A toothed belt turns back round an idler held in a fork. This axle carries the idler and turns with it. All positions are from the middle of the fork, along the axis.

- Idler: bore 8 H7, from -7.5 to +8 mm. It must not slip on the axle.
- Two flanged ball bearings, bore 8 mm and 5 mm wide, sit in the cheeks from 16 to 21 mm on each side.
- The axle is pushed in from one side, through the idler, before the bearings go on.
- A washer and an M4 screw at each end keep it in place, with about 0.2 mm of total end play.
- Belt load: 150 N at rest and 300 N at peak, across the axis.
- Speed: 750 rpm, reversing.
- 300 a year.

At 300 N, with bearing centres 37 mm apart, the bending moment is at most 300 x 37 / 4 = 2,775 N mm. On an 8 mm axle that is about 55 MPa, modest for stainless steel 303, which also turns well and needs no coating on its fits.

One diameter can't serve both fits. The middle 15 mm is 8.03 mm, a press fit in the idler. The journals outside are 8.005 mm, so they go through the idler's bore with little force before the tight part enters, and still sit firmly in the bearings' inner rings.

The axle is 42.2 mm long, against 42 mm across the bearings. The washers clamp on its ends rather than on the rings, which gives the 0.2 mm of play. Each end has an M4 thread 9 mm deep. These are made first, so that the lathe's centre can run in them.

CAD program (FreeCAD, mm):

```python
"""X idler axle. Pressed into its idler; it turns in a bearing in each cheek of the fork."""

import FreeCAD as App
import Part
from FreeCAD import Vector

UP = Vector(0, 0, 1)
BOTH = (-1, 1)
PITCH = {2: 0.4, 2.5: 0.45, 3: 0.5, 4: 0.7, 5: 0.8, 10: 1, 12: 1, 16: 1, 20: 1.5, 22: 1.5, 25: 1.5, 30: 1.5, 36: 1.5}
AXLE_D = 8
BEARING_LIP = 1
JOURNAL = AXLE_D + 0.005
END_FLOAT = 0.2
BEAM_W = 40


def turned(profile, spot=Vector(0, 0, 0), way=UP):
    """Revolves a profile of (diameter, distance along way) at a spot."""
    points = [Vector(d / 2, 0, z) for d, z in profile]
    face = Part.Face(Part.makePolygon(points + points[:1]))
    body = face.revolve(Vector(0, 0, 0), UP, 360)
    body.Placement = App.Placement(spot, App.Rotation(UP, way))
    return body


def tapped(m, depth, spot, way):
    """A blind thread; its tap drill goes three pitches further."""
    core, end = m - PITCH[m], depth + 3 * PITCH[m]
    return turned([(0, 0), (m, 0), (m, depth), (core, depth), (core, end), (0, end + 0.3 * core)], spot, way)


end = (BEAM_W + END_FLOAT) / 2 + BEARING_LIP
half = [(AXLE_D + 0.03, 7.5), (JOURNAL, 8), (JOURNAL, end - 0.4), (AXLE_D - 0.8, end), (0, end)]
axle = turned([(d, -z) for d, z in half[::-1]] + half)
for s in BOTH:
    axle = axle.cut(tapped(4, 9, Vector(0, 0, s * end), Vector(0, 0, -s)))

result = axle
Part.show(result)
```
